- Carries the rear ends of a slatted shelf and caps the back panel of the cupboard below it, in a bathroom.
- Datum: z = 0 at the shelf's surface, y = 0 on the screw line, y pointing toward the slats.
- Post faces are 306 mm apart. At each end a 5 x 60 screw comes through a 27 mm post at y = 0, z = -13.5.
- Slats: eight, 25 x 6 mm, flush at z = 0, ends at y = -0.5.
- Back panel: 4 mm thick, centred on y = 0, top edge at z = -23, running past both ends of the rail into the posts. It must be held by at least 4 mm and may grow by about 1 mm in height, shared between top and bottom.
- 50 N from the slats, spread.
- One per cabinet, so 10,000 a year.

Slats above, screws in the middle and a panel below all share one narrow section. I use laminated bamboo, 15 x 28 mm with 1 mm rounded edges, sawn to 306 mm.

The rebate on top is 8 mm wide and 6 mm deep. It runs the full length, so the slats need no separate slots. The groove underneath is 4.4 mm wide and 5.8 mm deep. The panel enters it by 5 mm and has 0.8 mm left to grow. The groove also runs from end to end, because the panel carries on into the posts. Its lips are 5.3 mm thick.

Between the groove and the screw remain 6.2 mm of wood, and between the screw and the slat ledge 5 mm. The pilot holes, 3.5 mm wide and 34 mm deep, keep the bamboo from splitting and take 33 mm of thread.

CAD program (CadQuery, mm):

```python
"""Rear roof rail."""

import cadquery as cq

WIDTH = 360
EASE = 1
POST = 27
CLEAR_W = WIDTH - 2 * POST
GROOVE_W = 4.4
GROOVE_D = 5.8
RAIL_T, RAIL_H = 15, 28
LEDGE = 8  # the rebate that carries the slats
SLAT_T = 6
SCREW_L = 60
SCREW_PILOT = 3.5
ROOF_SCREW_DROP = 13.5  # from the rail's top down to the screws, clear of the back panel's groove
SCREW_PILOT_L = SCREW_L - POST + 1

# A rail along X, its top at z = 0 and its screws at y = 0; the rebate opens toward +Y.
rail = (
    cq.Workplane("XY", origin=(0, 0, -RAIL_H))
    .box(CLEAR_W, RAIL_T, RAIL_H, centered=(True, True, False))
    .edges("|X")
    .fillet(EASE)
)
rebate = cq.Workplane("XY", origin=(0, RAIL_T / 2 - LEDGE, -SLAT_T)).box(
    CLEAR_W, LEDGE, SLAT_T, centered=(True, False, False)
)
pilot = (
    cq.Workplane("YZ", origin=(-CLEAR_W / 2, 0, -ROOF_SCREW_DROP))
    .circle(SCREW_PILOT / 2)
    .extrude(SCREW_PILOT_L)
)
groove = (
    cq.Workplane("XY", origin=(0, 0, -RAIL_H))
    .rect(CLEAR_W, GROOVE_W)
    .extrude(GROOVE_D)
)

result = rail.cut(rebate).cut(pilot).cut(pilot.mirror("YZ")).cut(groove)
```
